The elbow housing links a robot's upper arm to its forearm. Datum: elbow axis at the arm's middle plane; y along the axis, x rearward, z up, mm.

- Arm cheeks at y=±46.
- Elbow reducer: output Ø60 at y=-23, entering 2 deep, twelve M4 on Ø46. Its fixed body is Ø72 to y=-26 and, with its screw heads, Ø90 to y=-37.
- Bearing 60 × 78 × 10, outer face at y=44, held here; cables enter through it.
- Forearm reducer: axis along x at z=80, seat x=-97, body Ø64, flange Ø84, twelve M3 on Ø74.
- Its motor, 40 square × 88, at z=122: plate seat x=-50.5, M4 at z=109/135, y=±27.
- Rear cover: plane 82 from the axis, tilted 35° upward; M4 at 28 and 112 up the slope, y=±38.

Elbow torque peaks at 82 N m. At full upward travel a 25 × 30 stop block hits the back near x=60, z=35 with up to 15 kN. At full downward travel a second one hits the underside of the front barrel near x=-78, z=20, as hard. Both span y=-30 to 0. 300 a year.

Two crossing axes, a motor and a cable loop need one stiff hollow body. It is a sand casting in A356, parted on its middle plane, with one core and the heavy reducer side poured uppermost.

The body is 88 mm wide, 2 mm clear of each arm cheek. General walls are 5 mm. The wall on the elbow reducer's output is 7 mm and the front wall with the forearm reducer 10 mm. The stop block lands where the back wall swells inward to about 10 mm; over 25 × 30 mm, 15 kN presses with 20 MPa. But the wall also bends, and if it spanned the 78 mm between the side walls it would be too weak. Taken as a strip 40 × 10 mm (667 mm³) with rigid ends, it would see 157 N m and 235 MPa; A356, even in T6, yields at about 170 MPa, and as cast at about half that, so the casting is ordered in T6. The corner behind the block is therefore cast solid from the reducer-side wall in to y=-14, from x=30 to the back wall and from z=15 to 50. The strip that is left, from y=-14 to the far side wall, sees about 33 N m and 50 MPa.

The second block meets the underside of the barrel, where a plain 5 mm wall would be too thin as well. The round barrel falls away by 8 mm across the flat block, which therefore presses hardest near y=0, with about 30 MPa. The wall spans 30 mm there, from the front wall to the body; with rigid ends it sees 30 × 30² / 12 = 2250 N mm per mm of width, which in 5 mm would be 540 MPa. The barrel therefore has a flat floor inside at z=33, from the front wall back to x=-55. It is 14 mm thick at y=0 and runs out into the round wall at y=±30, where the block ends. Only the front wall holds so thick a floor rigidly; the body's 5 mm wall turns with it like a hinge, which raises the moment to 30 × 30² / 8 = 3375 N mm per mm. The stress is then about 103 MPa, and no more toward the block's edge, where the pressure falls too. In T6 this is 61% of the yield; as cast it would be past it.

The bearing's outer ring is held tight, so its seat is bored slightly under 78 mm. A stepped recess clears the fixed reducer body.

The sloping rear opening cuts across the motor's space. Motor, plate and belt go in from behind onto two milled ledges, and can be reached there later.

The part in CadQuery (millimetres):

```python
"""Elbow housing. Axis 3 is the elbow's, with reducer 3; axis 4 is the forearm's, with reducer 4 and motor 4."""

import math
import cadquery as cq

ELBOW_OFFSET = 80  # axis 3 to axis 4
WALL = 5  # of the cast links
DRAFT = 1.2  # degrees on cast faces
STOCK = 2  # left on cast faces that are machined
LEAD_IN = 0.5  # chamfer at the mouth of each fit
SEAT_GRIP = 0.028
MARK = 3  # at zero, a key so wide drops into a pair of notches across each joint
HOLLOW_17 = {"pcd": 74, "screws": 12, "m": 3, "body": 64, "in_z": -35.5}
CUP_20 = {"od": 90, "flange": 7, "body": 72, "out_z": 24, "out_d": 60, "out_pcd": 46, "out_screws": 12}
OUTPUT_PILOT = 2
SHAFT_SHOULDER = 5
PLATE_40 = {"length": 42, "t": 4, "slots_at": (13, 27)}
HTD_3M_LENGTH = 8
STAGE_4_CENTRES = 42
HUB_4 = 2
ELBOW_BEARING = (60, 78, 10)
ANVIL_D = 80  # of the round swelling inside the back wall, where the stop block hits
ARM_SEAT = 47
ARM_R = (72, 57)  # at the shoulder and at the elbow
ELBOW_HALF, ELBOW_FRONT, ELBOW_BARREL_D, ELBOW_FRONT_T = 44, -97, 122, 10
ELBOW = [(0, 0, 52), (18, 80, 50), (18, 105, 50), (-54, 156, 7), (-66, 128, 7), (-58, 42, 7)]  # x, z and radius round its side
ELBOW_LUGS = [(-86, 12, 146), (-76, 12, 150)]  # x, diameter and top; the first carries the zero mark of axis 4
BARREL_FLARE = [(ELBOW_BARREL_D - 2, -82), (136, -66), (136, -55)]  # diameter and x of the blend from the barrel's top into the front slope
ELBOW_ANVIL = (89, 30)
STOP_CORNER = (30, 70), (-ELBOW_HALF, -14), (15, 50)  # x, y and z of the solid corner behind that stop block
BARREL_FLOOR = (-55, 33)  # rear end and height of the barrel's thick floor, which the second stop block hits from below
CAP_ANGLE, CAP_FROM = 35, 82  # the rear cover's seat: slant and distance from axis 3
CAP_SCREWS = [(u, y) for u in (28, 112) for y in (-38, 38)]
PITCH = {3: 0.5, 4: 0.7}
CLEAR = {4: 4.5}
LINK_T = 7  # of each wall that is bolted to an output

BELT_4_X = ELBOW_FRONT - HOLLOW_17["in_z"] + HUB_4 + HTD_3M_LENGTH / 2
MOTOR_4_X = BELT_4_X + HTD_3M_LENGTH / 2 + SHAFT_SHOULDER
MOTOR_4_Z = ELBOW_OFFSET + STAGE_4_CENTRES
LEDGE_4 = MOTOR_4_X - PLATE_40["t"]
LEDGE_4_Z = MOTOR_4_Z - PLATE_40["length"] / 2
CAP_WAY = cq.Vector(math.cos(math.radians(CAP_ANGLE)), 0, math.sin(math.radians(CAP_ANGLE)))
CAP_SEAT = cq.Plane(origin=CAP_WAY * CAP_FROM, xDir=CAP_WAY.cross(cq.Vector(0, 1, 0)), normal=CAP_WAY)
OUTPUT_3_Y = CUP_20["out_z"] - ARM_SEAT
ELBOW_RECESS = [(CUP_20["od"] + 4, CUP_20["flange"] + 4.5 - ARM_SEAT), (CUP_20["body"] + 4, OUTPUT_3_Y - OUTPUT_PILOT)]  # diameter and floor
ELBOW_SHOULDER = ELBOW_HALF - ELBOW_BEARING[2]


def wrap(circles, inset=0):
    """The outline that runs anticlockwise round circles (x, z, r) on their tangents."""
    circles = [(cq.Vector(x, z), r - inset) for x, z, r in circles]
    following = circles[1:] + circles[:1]
    normals = []
    for (a, ra), (b, rb) in zip(circles, following):
        heading = math.atan2((b - a).y, (b - a).x) + math.asin((ra - rb) / (b - a).Length)
        normals.append(cq.Vector(math.sin(heading), -math.cos(heading)))
    start = circles[0][0] + normals[0] * circles[0][1]
    outline = cq.Workplane("XZ").moveTo(start.x, start.y)
    for (centre, r), before, after in zip(following, normals, normals[1:] + normals[:1]):
        touch = centre + before * r
        outline = outline.lineTo(touch.x, touch.y).tangentArcPoint(centre + after * r, relative=False)
    return outline.close()


def block(xs, ys, zs):
    (x0, x1), (y0, y1), (z0, z1) = sorted(xs), sorted(ys), sorted(zs)
    return cq.Workplane("XY", origin=(x0, y0, z0)).box(x1 - x0, y1 - y0, z1 - z0, centered=False)


def turned(profile):
    """The solid that a profile of (diameter, y) sweeps about axis 3."""
    return cq.Workplane("XY").polyline([(d / 2, y) for d, y in profile]).close().revolve(360, (0, 0), (0, 1))


def tapped(places, d, depth):
    """Threaded holes with their core holes, down from the places on a workplane."""
    core, end = d - PITCH[d], depth + 2.5 * PITCH[d]
    tip = end + core / 2 * math.tan(math.radians(20))
    hole = (
        cq.Workplane("XZ")
        .polyline([(0, 0), (d / 2, 0), (d / 2, -depth), (core / 2, -depth), (core / 2, -end), (0, -tip)])
        .close()
        .revolve(360, (0, 0), (0, 1))
        .val()
    )
    return places.eachpoint(lambda loc: hole.moved(loc), True)


def elbow_body(wall=0):
    """Housing and rear cover as one body; with a wall, the room inside."""
    half = ELBOW_HALF - wall
    front = ELBOW_FRONT + (ELBOW_FRONT_T if wall else 0)
    barrel = (
        cq.Workplane("YZ", origin=(front, 0, ELBOW_OFFSET))
        .circle(ELBOW_BARREL_D / 2 - wall)
        .extrude(-30 - front)
        .faces("<X")
        .edges()
        .fillet(4 if wall else 8)
    )
    if not wall:
        flare = (
            cq.Workplane("XY", origin=(0, 0, ELBOW_OFFSET))
            .polyline([(BARREL_FLARE[0][1], 0), *[(x, d / 2) for d, x in BARREL_FLARE], (BARREL_FLARE[-1][1], 0)])
            .close()
            .revolve(180, (0, 0), (1, 0))
        )
        barrel = barrel.union(flare)
    barrel = barrel.intersect(cq.Workplane("XY").box(4 * ELBOW_BARREL_D, 2 * half, 4 * ELBOW_BARREL_D))

    body = wrap(ELBOW, wall).extrude(half, taper=DRAFT)
    if not wall:
        body = body.faces("<Y").edges().fillet(3)
    return body.mirror("XZ", union=True).union(barrel)


def beyond_cap_seat(offset=0):
    return cq.Workplane(CAP_SEAT).workplane(offset=offset).center(100, 0).rect(400, 400).extrude(200)


def elbow_skin():
    skin = elbow_body().cut(beyond_cap_seat())
    for x, d, top in ELBOW_LUGS:
        skin = skin.union(cq.Workplane("XY", origin=(x, 0, ELBOW_OFFSET)).circle(d / 2).extrude(top - ELBOW_OFFSET))
    return skin


def elbow_room(past=1):
    output_wall = OUTPUT_3_Y + LINK_T + STOCK
    room = (
        elbow_body(WALL)
        .cut(beyond_cap_seat(past))
        .cut(turned([(104, -ELBOW_HALF), (0, -ELBOW_HALF), (0, output_wall), (74, output_wall), (104, -32)]))
        .cut(
            cq.Workplane("XZ", origin=(0, ELBOW_SHOULDER - 4, 0))
            .circle((ELBOW_BEARING[1] + 11) / 2)
            .extrude(-(ELBOW_BEARING[2] + 4))
        )
        .cut(cq.Workplane("XZ").center(*ELBOW_ANVIL).circle(ANVIL_D / 2).extrude(ELBOW_HALF, both=True))
        .cut(block(*STOP_CORNER))
        .cut(block((ELBOW_FRONT, BARREL_FLOOR[0]), (-ELBOW_HALF, ELBOW_HALF), (0, BARREL_FLOOR[1])))
        .union(cq.Workplane("XZ").circle((ELBOW_BEARING[1] - 10) / 2).extrude(-(ELBOW_HALF + past)))
        .union(
            cq.Workplane("YZ", origin=(ELBOW_FRONT - past, 0, ELBOW_OFFSET))
            .circle(HOLLOW_17["body"] / 2 - STOCK)
            .extrude(-60 - ELBOW_FRONT + past)
        )
    )
    for s in (1, -1):  # ledges of motor 4
        room = room.cut(block((LEDGE_4 - 10, LEDGE_4 + STOCK), (s * 23, s * ELBOW_HALF), (LEDGE_4_Z, 2 * ELBOW_OFFSET + 10)))
    # lugs of the rear cover
    lugs = cq.Workplane(CAP_SEAT).workplane(offset=-14).pushPoints(CAP_SCREWS).rect(13, 10).extrude(14 + past)
    return room.cut(lugs)


housing = elbow_skin().cut(elbow_room())

# seat of the plate of motor 4
housing = housing.cut(
    cq.Workplane("YZ", origin=(LEDGE_4, 0, (90 + 149) / 2)).rect(65, 149 - 90).extrude(STOCK).edges("|X").fillet(10.2)
)

# room for the flange and the body of reducer 3, and its output
(flange_d, flange_y), (body_d, body_y) = ELBOW_RECESS
housing = housing.cut(
    turned(
        [
            (0, -ELBOW_HALF),
            (flange_d, -ELBOW_HALF),
            (flange_d, flange_y),
            (body_d, flange_y),
            (body_d, body_y),
            (CUP_20["out_d"] + 2 * LEAD_IN, body_y),
            (CUP_20["out_d"], body_y + LEAD_IN),
            (CUP_20["out_d"], OUTPUT_3_Y),
            (0, OUTPUT_3_Y),
        ]
    )
)

# screws of that output
housing = housing.cut(
    cq.Workplane("XZ", origin=(0, OUTPUT_3_Y, 0))
    .polarArray(CUP_20["out_pcd"] / 2, 0, 360, CUP_20["out_screws"])
    .circle(CLEAR[4] / 2)
    .extrude(-LINK_T)
)

# earth screw
housing = housing.cut(cq.Workplane("XZ", origin=(0, OUTPUT_3_Y, 0)).circle(4 / 2).extrude(-LINK_T))

# heads of the output screws
housing = housing.cut(cq.Workplane("XZ", origin=(0, OUTPUT_3_Y + LINK_T, 0)).circle(58 / 2).extrude(-STOCK))

# support bearing of axis 3 and its shoulder
bearing_d = ELBOW_BEARING[1] - SEAT_GRIP
housing = housing.cut(
    turned(
        [
            (0, ELBOW_HALF),
            (bearing_d + 2 * LEAD_IN, ELBOW_HALF),
            (bearing_d, ELBOW_HALF - LEAD_IN),
            (bearing_d, ELBOW_SHOULDER),
            (ELBOW_BEARING[1] - 5, ELBOW_SHOULDER),
            (ELBOW_BEARING[1] - 5, ELBOW_SHOULDER - 4),
            (0, ELBOW_SHOULDER - 4),
        ]
    )
)

# seat of reducer 4
seat_r = HOLLOW_17["body"] / 2
housing = housing.cut(
    cq.Workplane("XY", origin=(ELBOW_FRONT, 0, ELBOW_OFFSET))
    .polyline([(0, 0), (0, seat_r + LEAD_IN), (LEAD_IN, seat_r), (ELBOW_FRONT_T, seat_r), (ELBOW_FRONT_T, 0)])
    .close()
    .revolve(360, (0, 0), (1, 0))
)

# screws of reducer 4
REDUCER_4 = cq.Plane(origin=(ELBOW_FRONT, 0, ELBOW_OFFSET), xDir=(0, 0, 1), normal=(-1, 0, 0))
housing = housing.cut(
    tapped(
        cq.Workplane(REDUCER_4).polarArray(HOLLOW_17["pcd"] / 2, 0, 360, HOLLOW_17["screws"]),
        HOLLOW_17["m"],
        ELBOW_FRONT_T + 2,
    )
)

# zero mark of axis 3
housing = housing.cut(
    cq.Workplane("XZ", origin=(0, ELBOW_HALF, ARM_R[1] + 5)).slot2D(10 + MARK, MARK, 90).extrude(MARK / 2)
)

# zero mark of axis 4
lug_x, lug_d, lug_top = ELBOW_LUGS[0]
housing = housing.cut(
    cq.Workplane("YZ", origin=(lug_x - lug_d / 2, 0, lug_top + (MARK - 1) / 2))
    .slot2D(MARK + 1 + MARK, MARK, 90)
    .extrude(8)
)

# screws of the rear cover
housing = housing.cut(tapped(cq.Workplane(CAP_SEAT).pushPoints(CAP_SCREWS), 4, 8))

# plate of motor 4
slot_z, slot_y = PLATE_40["slots_at"]
housing = housing.cut(
    cq.Workplane("YZ", origin=(LEDGE_4, 0, MOTOR_4_Z))
    .rarray(2 * slot_y, 2 * slot_z, 2, 2)
    .circle(4 / 2)
    .extrude(-10)
)

result = housing
```
